On the drive end of a ball screw, something must clamp the inner rings of two thrust bearings and stay tight through constant reversing at up to 3,000 rpm. It pushes on a spacer of 17 mm outside diameter. From the spacer's face the shaft has an M12 × 1 thread for 8.5 mm, where a coupling begins. A housing with a 33 mm bore goes over it later, so a spanner can reach the clamp from the side while it is tightened. The screw pulls with up to 1,020 N. If the clamping face is not square to the thread, it bends the shaft and the bearings run out of true. 1,000 a year are needed.

Squareness decides how this nut is made: thread and clamping face are turned in one chucking, from C45 bar, and the nut is blackened afterwards.

It is 8 mm long, which fills the room before the coupling but for 0.5 mm. The thread has strength to spare: 1,020 N over π × 11 × 8 × 0.5 mm² is about 7 MPa in shear. Tightening loads it too, and by more than the pull if the rings are to stay clamped. Even with 5,000 N of clamping force on top, 6,020 N over the same area is about 44 MPa, and C45 bears several times that.

The outside is 22 mm. The half next to the spacer stays a full round collar, 4 mm thick, so the pressure is even all round. The outer half has two flats, 19 mm apart, for an open spanner.

Reversing would work a plain nut loose, so an M4 set screw goes in radially, midway between the two flats, where the wall is thickest. It should have a brass tip, so it locks the thread without marking it and the nut can come off again.

The part in build123d (millimetres):

```python
"""Lock nut."""

from build123d import *

PITCH = {2.5: 0.45, 3: 0.5, 4: 0.7, 5: 0.8, 6: 1}
FIXED = (12, 28, 8)  # 7001 angular contact bearing
LOCK_L = 8
LOCK_D = 22
LOCK_FLATS = 19
LOCK_EDGE = 0.5
LOCK_COLLAR = 4
SIDES = (-1, 1)
UP = (Align.CENTER, Align.CENTER, Align.MIN)


def outline(corners):
    """A polygon from corners (u, v) or (u, v, radius)."""
    with BuildSketch() as shape:
        with BuildLine():
            Polyline(*[c[:2] for c in corners], close=True)
        make_face()
        for u, v, radius in (c for c in corners if len(c) == 3):
            fillet(shape.vertices().sort_by_distance((u, v, 0))[0], radius)
    return shape.sketch


def turned(profile, axis=Axis.Z):
    """A body of revolution from (radius, place along the axis)."""
    with BuildPart() as body:
        section = Plane.XZ * outline(profile) if axis == Axis.Z else outline([(c[1], c[0], *c[2:]) for c in profile])
        revolve(section, axis)
    return body.part


def hole(d, depth, mouth=0, cone=None):
    """A hole down from z = 0. mouth: the diameter of its 90 degree chamfer; cone: the diameter of the drill whose point ends it."""
    top = [(mouth / 2, 0), (d / 2, (d - mouth) / 2)] if mouth else [(d / 2, 0)]
    return turned([(0, 0), *top, (d / 2, -depth), (0, -depth - 0.18 * (cone or 0))])


def tapped(size, thread, drilled=None):
    """A tapped hole down from z = 0, blind if drilled is given."""
    core = size - PITCH[size]
    if not drilled:
        return hole(size, thread)
    return turned([(0, 0), (size / 2, 0), (size / 2, -thread), (core / 2, -thread), (core / 2, -drilled), (0, -drilled - 0.18 * core)])


def facing(x, way, y=0, z=0):
    """A place whose z points along +x (way = 1) or -x (way = -1)."""
    return Location((x, y, z), (0, 90 * way, 0))


with BuildPart() as nut:
    Cylinder(LOCK_D / 2, LOCK_L, align=UP)
    chamfer(nut.edges().filter_by(GeomType.CIRCLE), LOCK_EDGE)
    with Locations(*[(0, side * (LOCK_FLATS + LOCK_D) / 2, LOCK_COLLAR) for side in SIDES]):
        Box(LOCK_D, LOCK_D, LOCK_L, align=UP, mode=Mode.SUBTRACT)
    Cylinder(FIXED[0] / 2, LOCK_L, align=UP, mode=Mode.SUBTRACT)
    with Locations(facing(-LOCK_D / 2, -1, 0, LOCK_L / 2)):
        add(tapped(4, LOCK_D / 2), mode=Mode.SUBTRACT)

result = nut.part
```
